A wafer flipper grips with bars that carry plastic pads. This part joins one bar to the slide that moves it.

- Datum: head axis and the slide guide's seat. Heights are from the axis with the jaw open; depths run toward the wafer.
- Travel: 3 mm toward the axis, 3.6 mm at most.
- Slide: a finger 7 mm wide, from height 11.5 to 26 mm, ending at depth 16.5 mm. Its end has an M2.5 thread at height 22 mm and a 2.5 mm dowel at height 14 mm, which stands out 7 mm.
- Bar: flat, seated at height 11.5 mm, depth 17 to 32.5 mm. Its four M3 screws lie at depth 24.5 mm, 7 and 17 mm either side of the middle.
- To be cleared throughout: the guide, 20 mm wide and 19 mm high from the axis, with screw heads to depth 11.5 mm; and the tower wall, at depth 1.5 mm.
- A Hall sensor in that wall, at height 30 mm and 9 mm to the left as seen from the wafer with the jaw upright, must see a 3 x 3 mm magnet in the jaw.
- Clamping force: up to 38 N at depth 29 mm.
- Removable from the wafer's side. 160 a year.

The jaw has to wrap round the slide's guide without touching it and still give the bar a broad seat. I mill it from 6061 aluminium and anodise it black. Its pockets all open to the back, where a cutter reaches them.

The body is part of a disc of 30 mm radius, cut flat at height 11.5 mm. That makes a seat 58 mm wide, with four M3 threads for the bar. Its front slopes back at 43°.

The first pocket is 21 mm wide and reaches height 24 mm. After 3.6 mm of travel it still clears the guide by 1.4 mm at the top, 0.5 mm a side and 0.2 mm at the corners, where the pocket is rounded. A deeper slot, 7.2 mm wide, takes the finger with 0.1 mm a side, but only 0.05 mm at the finger's top corners.

One M2.5 screw from the front clamps 3 mm of metal against the finger's end. A 2.5 mm dowel 8 mm below it, with the slot, brings the jaw back nearly to its place after a change. The jaw can still turn 0.25° about the dowel, which is 0.2 mm at the pads, 48 mm aside. So the screw is tightened while the jaws clamp a flat gauge wafer, which squares them.

The magnet is glued into a hole 3.2 mm deep, so it lies 0.2 mm below the back. The back itself passes 0.5 mm from the wall.

The model, in CadQuery:

```python
"""Jaw. The upper one, open. The origin lies on the head's axis, at the guide's seat; y is the height, and z points away from the wafer, so depths are negative."""

import cadquery as cq

EDGE = 0.5
PITCH = {2: 0.4, 2.5: 0.45, 3: 0.5, 4: 0.7, 5: 0.8, 6: 1}
CLEAR = {2: 2.4, 2.5: 2.9, 3: 3.4, 4: 4.5, 5: 5.5, 6: 6.6, 8: 9}
COUNTERBORE = {2.5: 5, 3: 6, 4: 8, 5: 10, 6: 12, 8: 15}
TOWER_X = 115  # the tower wall, from the wafer's centre, as is BAR_SCREW_X
JAW_SENSOR_AT = (-9, -30)
NOSE_AT = 1.5  # from the tower wall back to the guide's seat
PISTON_STROKE, JAW_STROKE = 5, 3  # of the piston that drives the jaws, and of each jaw, until the pads of empty jaws meet
PISTON_ROOM = 6  # the most that the piston can travel; it gives the jaw's 3.6
JAW_ROOM = PISTON_ROOM * JAW_STROKE / PISTON_STROKE
GUIDE_W = 20
GUIDE_L = 38
GUIDE_T = 7
GUIDE_COVER_T = 2
GUIDE_FRONT = -GUIDE_T - GUIDE_COVER_T
SLIDE_W = 7
FINGER_END, FINGER_TOP = -16.5, 26
JAW_R, JAW_FLAT, JAW_TOP = 30, 11.5, 34  # heights over the axis, open
JAW_BACK, JAW_CREST, JAW_TIP, JAW_LAND = -2, -13, -31.5, 14
JAW_SCREW_Y, JAW_DOWEL_Y, JAW_WEB = 22, 14, 3
JAW_POCKETS = [(GUIDE_W + 1, GUIDE_L / 2 + JAW_ROOM + 1.4, GUIDE_FRONT - 3), (SLIDE_W + 0.2, FINGER_TOP + 2, FINGER_END)]
MAGNET_HOLE = 3.1
MAGNET_SINK = 3.2
MAGNET_AT = (-JAW_SENSOR_AT[0], -JAW_SENSOR_AT[1])  # on the sensor's axis when its jaw is below and open
BAR_SCREW_X, BAR_SCREWS = 92, (-17, -7, 7, 17)


def tapped(body, points, size, depth):
    """Blind threads, with their core holes two pitches deeper."""
    return (
        body.pushPoints(points)
        .hole(size, depth)
        .pushPoints(points)
        .hole(size - PITCH[size], depth + 2 * PITCH[size])
    )


jaw = (
    cq.Workplane("XY", origin=(0, JAW_TOP - JAW_R, JAW_TIP))
    .circle(JAW_R)
    .extrude(JAW_BACK - JAW_TIP)
    .edges(">Z")
    .chamfer(EDGE)
)

# flat below, slope from the land past the crest
slope_end = (2 * JAW_TOP - JAW_LAND, 2 * JAW_CREST - JAW_TIP)
profile = (
    cq.Workplane("YZ")
    .polyline([(JAW_FLAT, JAW_TIP), (JAW_LAND, JAW_TIP), slope_end, (JAW_FLAT, slope_end[1])])
    .close()
    .extrude(JAW_R + 1, both=True)
)
jaw = jaw.intersect(profile)

for width, top, floor in JAW_POCKETS:
    pocket = (
        cq.Workplane("XY", origin=(0, 0, floor))
        .box(width, top, -floor, centered=(True, False, False))
        .edges("|Z")
        .fillet(2.5)
    )
    jaw = jaw.cut(pocket)

jaw = (
    jaw.copyWorkplane(cq.Workplane("YX", origin=(0, JAW_SCREW_Y, JAW_TIP)))
    .cboreHole(CLEAR[2.5], COUNTERBORE[2.5], FINGER_END - JAW_WEB - JAW_TIP)
    .copyWorkplane(cq.Workplane("XY", origin=(0, JAW_DOWEL_Y, 0)))
    .hole(2.5)
    .copyWorkplane(cq.Workplane("XY", origin=(*MAGNET_AT, JAW_BACK)))
    .hole(MAGNET_HOLE, MAGNET_SINK)
    .copyWorkplane(cq.Workplane("XZ", origin=(0, JAW_FLAT, BAR_SCREW_X - TOWER_X - NOSE_AT)))
)
jaw = tapped(jaw, [(x, 0) for x in BAR_SCREWS], 3, 5)

result = jaw
```
